- Closes the cable side of a robot's turret against paint mist and keeps purge air in, at about 10 mbar.
- Datum: the robot's upright axis (x) and the base's underside (z).
- The cast rim follows a band round four circles (x, z, radius): 50, 345, 63; −88, 245, 16; −90, 190, 14; 40, 192, 16. Draft makes it 1.9 mm smaller all round.
- M4 threads in the rim: (91, 382), (16, 388), (−32, 330), (−79, 270), (−94, 186), (9, 184), (77, 264).
- A soft gasket lies between.
- The opposite side needs 7 mm clear above its rim, and both sides must match in height.
- No sharp edges or standing screw heads that could catch wet work. 60 a year, no moulds.

Without a mould, printing in nylon powder is the way to a closed dish, and it takes paint. PA12 with a 2.5 mm skin carries the slight pressure easily.

The outline follows the rim as drafted, so the two meet without a step. The dish is 15 mm high, which leaves 12.5 inside and clears the 7 mm that the opposite side needs. A 9 mm radius runs round the outer edge.

All seven screws lie close to that edge, so each stands in a post of its own, 11.6 across. The heads bear 8 mm below the top. Under each remain 7 mm of solid nylon, which carry the screw's force straight down to the gasket instead of bending the skin.

The model, in FreeCAD:

```python
"""Right turret cover, laid flat: x is the brief's x, y is the brief's z, and z points outward from the gasket's face."""

import math

import FreeCAD as App
import Part
from FreeCAD import Vector

CLEAR = {3: 3.4, 4: 4.5, 5: 5.5, 6: 6.6, 8: 9, 10: 11, 12: 13.5}
COUNTERBORE = {3: 6.2, 4: 7.6, 5: 9.5, 6: 11, 8: 14, 10: 17, 12: 19}
DRAFT = 1.2
SKIN = 2.5  # cover walls
COVER_GRIP = {3: 10, 4: 7}  # cover left under a screw head
SHOULDER = (50, 345)
TURRET_LINE = [(*SHOULDER, 63), (-88, 245, 16), (-90, 190, 14), (40, 192, 16)]  # x, z, radius
TURRET_RIM = 92
TURRET_COVER = 15
TURRET_SCREWS = [(91, 382), (16, 388), (-32, 330), (-79, 270), (-94, 186), (9, 184), (77, 264)]


def holes(shape, places, top, d, depth):
    """Cuts round holes down from z = top."""
    return shape.cut([Part.makeCylinder(d / 2, depth, Vector(x, y, top - depth)) for x, y in places])


def counterbored(shape, places, top, d, sunk, depth):
    shape = holes(shape, places, top, COUNTERBORE[d], sunk)
    return holes(shape, places, top, CLEAR[d], depth)


def wrap(circles, grow=0.0):
    """The outline that a band takes round circles (x, y, radius), listed anticlockwise."""
    pairs = list(zip(circles, [*circles[1:], circles[0]]))
    normals = [math.atan2(b[1] - a[1], b[0] - a[0]) - math.acos((a[2] - b[2]) / math.dist(a[:2], b[:2])) for a, b in pairs]

    def on(circle, angle):
        reach = circle[2] + grow
        return Vector(circle[0] + reach * math.cos(angle), circle[1] + reach * math.sin(angle), 0)

    edges = []
    for k, (a, b) in enumerate(pairs):
        start = normals[k - 1]
        sweep = (normals[k] - start) % math.tau
        edges.append(Part.Arc(on(a, start), on(a, start + sweep / 2), on(a, start + sweep)).toShape())
        edges.append(Part.LineSegment(on(a, normals[k]), on(b, normals[k])).toShape())
    return Part.Face(Part.Wire(edges))


def drawn_in(y):
    """How far the draft has drawn an outline in at y from the parting."""
    return -abs(y) * math.tan(math.radians(DRAFT))


def side_cover(line, rim, height, edge, screws, screw):
    """A dished cover on z = 0, with its screws sunk into the rounded edge."""
    shapes = []
    for inset in (0, SKIN):
        top = height - inset
        dish = wrap(line, drawn_in(rim) - inset).extrude(Vector(0, 0, top))
        top_edges = [e for e in dish.Edges if e.CenterOfMass.z > top - 0.01]
        dish = dish.makeFillet(edge - inset, top_edges)
        if inset:
            dish = holes(dish, screws, height, COUNTERBORE[screw] + 4, height)
        shapes.append(dish)
    cover = shapes[0].cut(shapes[1])
    return counterbored(cover, screws, height, screw, height - COVER_GRIP[screw], height)


result = side_cover(TURRET_LINE, TURRET_RIM, TURRET_COVER, 9, TURRET_SCREWS, 4)
Part.show(result)
```
